In a feeder's two-speed gearbox, one shaft takes the drive from a worm wheel and passes it to either of two gears. Zero is the inner face of the first bearing bush.

- Bushes: bore 17 mm, 10 mm long. The second one's inner face is at 46.4 mm. Both seats are blind and end 10.5 mm beyond these faces.
- Low gear: 34 teeth, module 2, from 0.2 to 10.1 mm, at 51 mm centres. It must turn at half this shaft's speed.
- Worm wheel: bore 20 mm, 6 mm keyway, from 20.2 to 36.2 mm.
- High pinion: bore 20 mm, 6 mm keyway, from 36.2 to 46.2 mm.

The wheel brings up to 29 N·m. The low gear's teeth push with up to 1,130 N. Speed is up to 100 rpm, in oil. 400 a year.

Half speed against 34 teeth means 17 teeth here. As a loose pinion on a 20 mm seat, they would leave only 1.7 mm between keyway and tooth root. So the teeth are cut on the shaft itself, which is turned from 42CrMo4 and has its teeth hardened.

Behind the teeth the shaft is 27 mm thick up to 20.2 mm. That shoulder places the worm wheel, and the torque for the low gear passes through this thick part.

Wheel and pinion sit side by side on one 20 mm seat. One key seat, 22 mm long, serves both, so in the high range the key carries the torque straight across. The seat stops 0.1 mm short of the pinion's face, so the pinion and not the shaft's step runs against the bush.

The journals are 16.94 mm, for 0.06 mm of play, and end about 1 mm before the blind seats.

CAD program (CadQuery, mm):

```python
"""Lay shaft, along z. The first bush's inner face, the brief's zero, is at z = -27.2 here."""

import math
import cadquery as cq

PLAY = 0.06  # running fits, off the shaft
MODULE, BACKLASH = 2, 0.12
LOW_N = (17, 34)
LOW_X = (-27, -17)
HIGH_X = (9, 19)
WHEEL_X = (-7, 7)
JOURNAL = 17
SEAT = 20
LEAD = 0.5


def polar(r, angle):
    return (r * math.cos(math.radians(angle)), r * math.sin(math.radians(angle)))


def key_seat(z0, z1, floor, depth, width=6):
    """An end-milled seat for a DIN 6885 key, on the +x side of a shaft along z."""
    return (
        cq.Workplane("YZ", origin=(floor, 0, 0))
        .center(0, (z0 + z1) / 2)
        .slot2D(z1 - z0, width, 90)
        .extrude(depth)
    )


def gear_teeth(n, z, module=MODULE, backlash=BACKLASH):
    """Involute teeth of 20 degrees, one of them on +x."""
    pitch = module * n / 2
    base, tip, root = pitch * math.cos(math.radians(20)), pitch + module, pitch - 1.25 * module

    def involute(r):
        a = math.acos(min(base / r, 1))
        return math.tan(a) - a

    def side(r):
        return math.degrees(math.pi / 2 / n - backlash / 2 / pitch + involute(pitch) - involute(r))

    form = max(base, root + 0.42 * module)
    foot = 180 / n - math.degrees(0.07 * module / pitch)
    bend = (root + 0.24 * (form - root) + 0.02, side(form) + (foot - side(form)) * 0.3)
    middle = (form + tip) / 2 - 0.3
    flank = [(root, foot), bend, (form, side(form)), (middle, side(middle)), (tip, side(tip))]
    points = [*((r, -a) for r, a in flank), (tip, 0), *flank[::-1]]

    sketch = cq.Workplane("XY", origin=(0, 0, z))
    for k in range(n):
        tooth = [polar(r, a + 360 * k / n) for r, a in points]
        sketch = sketch.lineTo(*tooth[0]) if k else sketch.moveTo(*tooth[0])
        for i in range(1, 10, 2):
            sketch = sketch.threePointArc(tooth[i], tooth[i + 1])
    return sketch.close()


journal = (JOURNAL - PLAY) / 2
collar = 27 / 2
seat = (SEAT - 0.02) / 2
bottom, top = LOW_X[0] - 9.5, HIGH_X[1] + 9.5
shoulder = HIGH_X[1] - 0.1

# The half section (r, z)
shaft = (
    cq.Workplane("XZ")
    .polyline(
        [
            (0, bottom),
            (journal - LEAD, bottom),
            (journal, bottom + LEAD),
            (journal, LOW_X[0]),
            (collar, LOW_X[0]),
            (collar, WHEEL_X[0] - LEAD),
            (collar - LEAD, WHEEL_X[0]),
            (seat, WHEEL_X[0]),
            (seat, shoulder - LEAD),
            (seat - LEAD, shoulder),
            (journal, shoulder),
            (journal, top - LEAD),
            (journal - LEAD, top),
            (0, top),
        ]
    )
    .close()
    .revolve(360, (0, 0, 0), (0, 1, 0))
)
shaft = shaft.union(gear_teeth(LOW_N[0], LOW_X[0]).extrude(LOW_X[1] - LOW_X[0]))
shaft = shaft.cut(key_seat(-4, 18, 6.5, 6))

result = shaft
```
